Behind a servo motor's brake sits a small generator for speed and commutation signals, and this piece holds it. z runs rearward from the motor's mounting face; angles anticlockwise from the top, seen from behind.

It stands on a flat rim at z 201 inside an 86 bore, under three M3 screws on circle 77 at 45°, 165° and 285°. Fitters must be able to turn it 10° each way, then clamp it. The generator's pack is 55.9 across, z 208–216, notched at 115° for a 3 x 8 pin with its tip at radius 26. Its coils, 46 across, stand out 4 mm at both faces. A circuit board, 68 across, seats at z 223 on three M2.5 screws, circle 62, at 60°, 180° and 300°. From z 219 the room is 80 across.

Two 2 mm cables, 2.4 apart, pass at -23°, radius 36.5, and must stay free. Dry, 90 °C; 3,000 a year.

Nearly every face is round, so it is turned from 6061 tube, and milling adds the slots and the notch.

A 4 mm flange, 85.92 across, centres it in the bore with 0.08 of play and still lets it turn. Three curved slots, 3.4 wide and 20° long, give the 10° each way.

The barrel is 68 outside and 56 inside. Its 6 mm wall holds the pin in a 2.98 reamed hole and takes the board's threads in its end face. At z 208 the bore steps down to 52, a 2 mm ledge for the pack that clears the coils by 3.

The cable notch is 18 wide. At 10° of turn the cables lie 6.3 mm off its middle, and half the pair's width adds 2.2, so 0.5 mm stays free at its side, but less than 0.1 at its rounded corner. Its floor is at radius 34.5, just outside the barrel.

The part in CadQuery (millimetres):

```python
"""Tacho housing."""

from math import cos, radians, sin, tan
import cadquery as cq

LEAD = 0.5  # lead-in chamfer
TUBE_PLAY = 0.08  # H7/f7, between the flange and the 86 bore
PIN_GRIP = 0.02
DOWEL = (3, 8)
CLEARANCE = {2.5: 2.9, 3: 3.4, 4: 4.5, 5: 5.5}
PITCH = {2.5: 0.45, 3: 0.5, 4: 0.7, 5: 0.8, 10: 0.75}
THIRDS = (60, 180, 300)
TUBE_BORE = 86
STACK_PIN_ANGLE = 115
SHEET_T = 0.5
CUP_END_Z = 201
WAY_ANGLE = 23
TACHO_D = 56
TACHO_SHEETS = 16
TACHO_Z = 208
TACHO_END_Z = TACHO_Z + TACHO_SHEETS * SHEET_T
TACHO_PIN_Z = (TACHO_Z + TACHO_END_Z) / 2
HOUSING_FLANGE_T, HOUSING_D, HOUSING_BORE, HALL_BOARD_Z = 4, 68, 52, 223
CLAMP_CIRCLE = 77
TIMING_ARC = 20
CLAMP_ANGLES, NOTCH_W, NOTCH_FLOOR_R, NOTCH_CORNER = (45, 165, 285), 18, 34.5, 2  # the cables stay free in the notch over the whole arc
HALL_SCREW_CIRCLE = 62
SEAM = 0.3


def polar(radius, angle):
    return (-radius * sin(radians(angle)), radius * cos(radians(angle)))


def circle_of(diameter, angles):
    return [polar(diameter / 2, a) for a in angles]


def radial(angle, radius, z):
    """A plane on a cylinder about the axis, looking outward."""
    return cq.Plane(origin=(*polar(radius, angle), z), xDir=(0, 0, 1), normal=(*polar(1, angle), 0))


def turned(contour):
    """A round piece about the Z axis, from its half section."""
    return cq.Workplane("XZ").polyline(contour).close().revolve(360, (0, 0, 0), (0, 1, 0))


def drill_depth(thread, depth):
    return depth + 2 * PITCH[thread]


def tapped(thread, depth):
    """A blind tapped hole below z = 0, with the tap drill's run-out and point."""
    core, floor = (thread - PITCH[thread]) / 2, -drill_depth(thread, depth)
    return turned([(0, 0), (thread / 2, 0), (thread / 2, -depth), (core, -depth), (core, floor), (0, floor - core * tan(radians(31)))])


def plain(plane, diameter, depth):
    """A plain hole below a plane."""
    return cq.Workplane(plane).workplane(offset=1).circle(diameter / 2).extrude(-(depth + 1))


REAR_FIT_R = (TUBE_BORE - TUBE_PLAY) / 2
HOUSING_FLANGE_Z = CUP_END_Z + HOUSING_FLANGE_T
HOUSING_OUTSIDE = [
    (HOUSING_D / 2 - SEAM, HALL_BOARD_Z), (HOUSING_D / 2, HALL_BOARD_Z - SEAM), (HOUSING_D / 2, HOUSING_FLANGE_Z), (REAR_FIT_R, HOUSING_FLANGE_Z),
    (REAR_FIT_R, CUP_END_Z + LEAD), (REAR_FIT_R - LEAD, CUP_END_Z),
]
HOUSING_INSIDE = [(TACHO_D / 2 + LEAD, HALL_BOARD_Z), (TACHO_D / 2, HALL_BOARD_Z - LEAD), (TACHO_D / 2, TACHO_Z), (HOUSING_BORE / 2, TACHO_Z), (HOUSING_BORE / 2, CUP_END_Z)]
BOARD_THREAD_DEPTH = 5.5

housing = turned([*HOUSING_OUTSIDE, *HOUSING_INSIDE[::-1]])

slot_inner = (CLAMP_CIRCLE - CLEARANCE[3]) / 2
slot_outer = (CLAMP_CIRCLE + CLEARANCE[3]) / 2
for a in CLAMP_ANGLES:  # the housing turns in these slots to set the commutation
    start, end = a - TIMING_ARC / 2, a + TIMING_ARC / 2
    slot = (
        cq.Workplane("XY", origin=(0, 0, CUP_END_Z))
        .moveTo(*polar(slot_outer, start))
        .threePointArc(polar(slot_outer, a), polar(slot_outer, end))
        .tangentArcPoint(polar(slot_inner, end), relative=False)
        .threePointArc(polar(slot_inner, a), polar(slot_inner, start))
        .tangentArcPoint(polar(slot_outer, start), relative=False)
        .close()
        .extrude(HOUSING_FLANGE_T)
    )
    housing = housing.cut(slot)

notch = (
    cq.Workplane("XY")
    .box(2 * NOTCH_W, NOTCH_W, HOUSING_FLANGE_T, centered=(True, True, False))
    .edges("|Z")
    .fillet(NOTCH_CORNER)
    .translate((NOTCH_FLOOR_R + NOTCH_W, 0, CUP_END_Z))
    .rotate((0, 0, 0), (0, 0, 1), 90 - WAY_ANGLE)
)
housing = housing.cut(notch)

board_hole = tapped(2.5, BOARD_THREAD_DEPTH)
for x, y in circle_of(HALL_SCREW_CIRCLE, THIRDS):
    housing = housing.cut(board_hole.translate((x, y, HALL_BOARD_Z)))

housing = housing.cut(plain(radial(STACK_PIN_ANGLE, HOUSING_D / 2, TACHO_PIN_Z), DOWEL[0] - PIN_GRIP, DOWEL[1]))

result = housing
```
